Our quadcopter lands on its four arm tips, and each needs a foot that also protects the tip's edge. The arm is 7 mm thick, and the ground must be 15 mm below its top face.

From the motor axis, x outward, the tip's half outline runs through (25.5, 0), (17.5, 6.5), (11.5, 7.5), (9, 10.5), (4, 10.5), (0, 8.5), (−4, 10.5) and (−10.5, 10.5), with rounded corners, then narrows to a shank at (−16, 5.5). Four M3 screws on a 19 mm circle, at 45°, come from below into the motor on top. They have 5.7 mm heads and are 14 mm long, and the motor's threads are 6 mm deep. Landing on one foot puts 66 N on it. Expect gravel; 40,000 a year.

A hard foot would pass each landing straight into the arm, so this is one soft TPU moulding: a shoe around the tip with the foot under it. The motor's screws hold it, so it needs no fasteners of its own.

The pocket has 0.1 mm of play and 1° of draft, with walls of about 1.2 mm. The inner end is open, where the arm narrows to its shank.

The sole under the arm is 1.5 mm thick. Soft material under screw heads settles, so they need thread lock and a later check. For a motor that is not enough: at 0.6 N·m an M3 screw pulls with about 1,000 N, and on the 17.5 mm² under its head that is 57 MPa, far more than TPU can hold. A bare sole creeps away and the motor can work loose in flight. So the four screw holes are 4.5 mm wide, each for a steel sleeve 4.5 mm outside, 3.2 mm inside and 1.4 mm long. The heads clamp the motor through steel and arm, and their rims still nip the sole by 0.1 mm. A 14 mm screw then passes 8.4 mm of sleeve and arm and enters the motor by 5.6 mm, short of its 6 mm.

The foot is 11 mm across at the top, which leaves about 1.1 mm to each screw head. It is hollow, with walls of about 2 mm, so it cools evenly and gives a little. At 66 N its smallest ring carries 66 / 52 = 1.3 MPa.

The part in CadQuery (millimetres):

```python
"""Motor guard. A soft shoe round the arm's tip with the landing foot under it; the motor's screws hold it."""

import math
import cadquery as cq

ARM_W = 11
ARM_T = 7
FOOT_DROP = 15  # the foot's underside lies so far below the top of the arm
SLEEVE_D = 4.5  # a steel sleeve round each motor screw, 3.2 mm inside and 1.4 mm long, takes the clamping force
ARM_TIP = [(25.5, 0, 2), (17.5, 6.5, 10), (11.5, 7.5, 2), (9, 10.5, 2.5), (4, 10.5, 2.5), (0, 8.5, 2), (-4, 10.5, 2.5), (-10.5, 10.5, 3)]
ARM_NECK = -16
MOTOR_CIRCLE = 19
GUARD_WALL, GUARD_SOLE, GUARD_PLAY, GUARD_END, FOOT_D, FOOT_WALL = 1.2, 1.5, 0.1, -12, 11, 2
DRAFT = 1
SHUT_OFF = 3


def rounded(rows, z):
    """A closed outline at height z through rows of (x, y, corner radius)."""
    corners = []
    for before, (x, y, radius), after in zip(rows[-1:] + rows[:-1], rows, rows[1:] + rows[:1]):
        p = cq.Vector(x, y)
        a, b = (cq.Vector(*before[:2]) - p).normalized(), (cq.Vector(*after[:2]) - p).normalized()
        half = a.getAngle(b) / 2
        leg = radius / math.tan(half)
        corners.append((p + a * leg, p + (a + b).normalized() * (radius / math.sin(half) - radius), p + b * leg) if radius else (p,))
    last = corners[-1][-1]
    outline = cq.Workplane("XY", origin=(0, 0, z)).moveTo(last.x, last.y)
    for start, *arc in corners:
        outline = outline.lineTo(start.x, start.y)
        if arc:
            outline = outline.threePointArc(*arc)
    return outline.close()


def symmetric(half, z):
    """The left half's rows and their mirror image."""
    return rounded(half + [(x, -y, r) for x, y, r in half[::-1] if y], z)


GUARD_MOUTH = cq.Plane((GUARD_END, 0, 0), (0, 1, 0), (1, 0, math.tan(math.radians(SHUT_OFF))))


def guard_outline(beyond, z):
    """The arm's tip, grown by so much and carried on past the guard's open end."""
    return symmetric([*ARM_TIP, (ARM_NECK, ARM_W / 2, 0)], z).offset2D(beyond)


def guard_rooms():
    """The pocket for the arm's tip, and the hollow of the foot."""
    pocket = guard_outline(GUARD_PLAY, -ARM_T).extrude(ARM_T + 1, taper=-DRAFT)
    hollow = (
        cq.Workplane("XY", origin=(0, 0, -ARM_T))
        .circle(FOOT_D / 2 - FOOT_WALL)
        .extrude(FOOT_WALL - FOOT_DROP + ARM_T, taper=8)
    )
    return pocket, hollow


sole = -ARM_T - GUARD_SOLE
foot = (
    cq.Workplane("XY", origin=(0, 0, sole))
    .circle(FOOT_D / 2)
    .extrude(-FOOT_DROP - sole, taper=8)
    .faces("<Z")
    .edges()
    .fillet(1.5)
)
beyond_mouth = cq.Workplane(GUARD_MOUTH).rect(60, 60).extrude(-20)
pocket, hollow = guard_rooms()
screws = (
    cq.Workplane("XY")
    .polarArray(MOTOR_CIRCLE / 2, 45, 360, 4)
    .circle(SLEEVE_D / 2)
    .extrude(-FOOT_DROP)
)

guard = (
    guard_outline(GUARD_PLAY + GUARD_WALL + 0.15, 0)
    .extrude(sole, taper=DRAFT)
    .union(foot)
    .cut(beyond_mouth)
    .cut(pocket)
    .cut(hollow)
    .cut(screws)
)

result = guard
```
